Forty times a year we need a removable lid for the front part of a cabinet roof on a field robot. It must keep rain out of the cabinet, and one person lifts it off for repairs.

The datum is the roof's crease, at mid-width. Ahead of it a fixed hood slopes down at 12.7°; the hood's upper edge ends 12 mm ahead. The lid lies flat on butyl tape 3.5 mm thick, pressed to 3 mm; a spacer round each screw, 12 mm across and 3 mm high, stops it there. Cross strips of tape, 40 mm wide, are centred 9 and 375 mm behind the crease, and strips along both sides reach the walls' outer faces, 425 mm from the middle. A second lid begins 376 mm behind the crease. M6 threads wait at 290 mm either side of the middle, 2 mm ahead of the crease and 364 behind it. A satellite antenna with an M16 stud stands 314 mm to the right, 95 behind. Nobody steps on the roof.

Butyl tape seals by sticking, so the lid needn't be stiff enough to press on a gasket. Thin sheet will do: 1.5 mm 5052 aluminium, laser cut, folded and powder coated. It weighs about a third of the same lid in steel, folds tightly without cracking, and won't rust where the tape hides it.

A lip is folded down 20 mm at each side. It stands 1.5 mm clear of the wall, carries the water past the tape's edge, and stiffens the lid along its length.

At the front, a flat tongue without lips runs 20 mm past the crease. It laps the hood's edge by 8 mm, so rain runs from lid to hood and not under. At the back, the lid ends 374 mm behind the crease, which leaves a 2 mm gap to its neighbour over the middle of the tape. The screw holes are 6.6 mm and the antenna's is 16.5.

CAD program (FreeCAD, mm):

```python
"""Front lid. The origin lies 810 mm behind the crease, at mid-width on the lid's underside; x points to the left, y to the rear, z up."""

import math

import FreeCAD as App
import Part
from FreeCAD import Vector

SKIN = 1.52
CLEAR = {3: 3.4, 4: 4.5, 5: 5.5, 6: 6.6, 8: 9, 10: 11, 12: 13.5, 16: 17.5}
CAB_X = 425
CREASE_Y = 810
LID_SEAM = -435
LID_LIP = 20
LID_SCREW_X = 290
BOW_ROW = 11
LID_LAP = 20
BOW_Y = (-801, LID_SEAM, 200, 801)
LID_ROWS = {"front": (BOW_Y[0] - BOW_ROW, LID_SEAM - BOW_ROW), "main": (LID_SEAM + BOW_ROW, BOW_Y[2] + BOW_ROW, BOW_Y[3] + BOW_ROW)}
GNSS_AT = [(-314, -715), (-314, 510)]


def bend(x, y, z, r, side):
    """A quarter bend about (x, z), from the lip up to the skin; side is 1 at +x and -1 at -x."""
    d = r * math.sqrt(0.5)
    return Part.Arc(Vector(x + side * r, y, z), Vector(x + side * d, y, z + d), Vector(x, y, z + r)).toShape()


def line(a, b):
    return Part.LineSegment(Vector(*a), Vector(*b)).toShape()


y0 = -CREASE_Y
y1 = LID_SEAM - 1
crease = -CREASE_Y
rows = LID_ROWS["front"]
antennas = GNSS_AT[:1]

half = CAB_X + 2 * SKIN
inner = half - SKIN

# section of the bent sheet: inner bend radius SKIN, outer 2 * SKIN
section = Part.Wire([
    line((half, y0, -LID_LIP), (half, y0, -SKIN)),
    bend(CAB_X, y0, -SKIN, 2 * SKIN, 1),
    line((CAB_X, y0, SKIN), (-CAB_X, y0, SKIN)),
    bend(-CAB_X, y0, -SKIN, 2 * SKIN, -1),
    line((-half, y0, -SKIN), (-half, y0, -LID_LIP)),
    line((-half, y0, -LID_LIP), (-inner, y0, -LID_LIP)),
    line((-inner, y0, -LID_LIP), (-inner, y0, -SKIN)),
    bend(-CAB_X, y0, -SKIN, SKIN, -1),
    line((-CAB_X, y0, 0), (CAB_X, y0, 0)),
    bend(CAB_X, y0, -SKIN, SKIN, 1),
    line((inner, y0, -SKIN), (inner, y0, -LID_LIP)),
    line((inner, y0, -LID_LIP), (half, y0, -LID_LIP)),
])
sheet = Part.Face(section).extrude(Vector(0, y1 - y0, 0))

lap = Part.makeBox(2 * CAB_X, 2 * LID_LAP, SKIN, Vector(-CAB_X, crease - LID_LAP, 0))
sheet = sheet.fuse(lap).removeSplitter()

holes = [Part.makeCylinder(CLEAR[6] / 2, 3 * SKIN, Vector(x, y, -SKIN)) for x in (-LID_SCREW_X, LID_SCREW_X) for y in rows]
holes += [Part.makeCylinder(16.5 / 2, 3 * SKIN, Vector(x, y, -SKIN)) for x, y in antennas]
sheet = sheet.cut(holes)

result = sheet
Part.show(result)
```
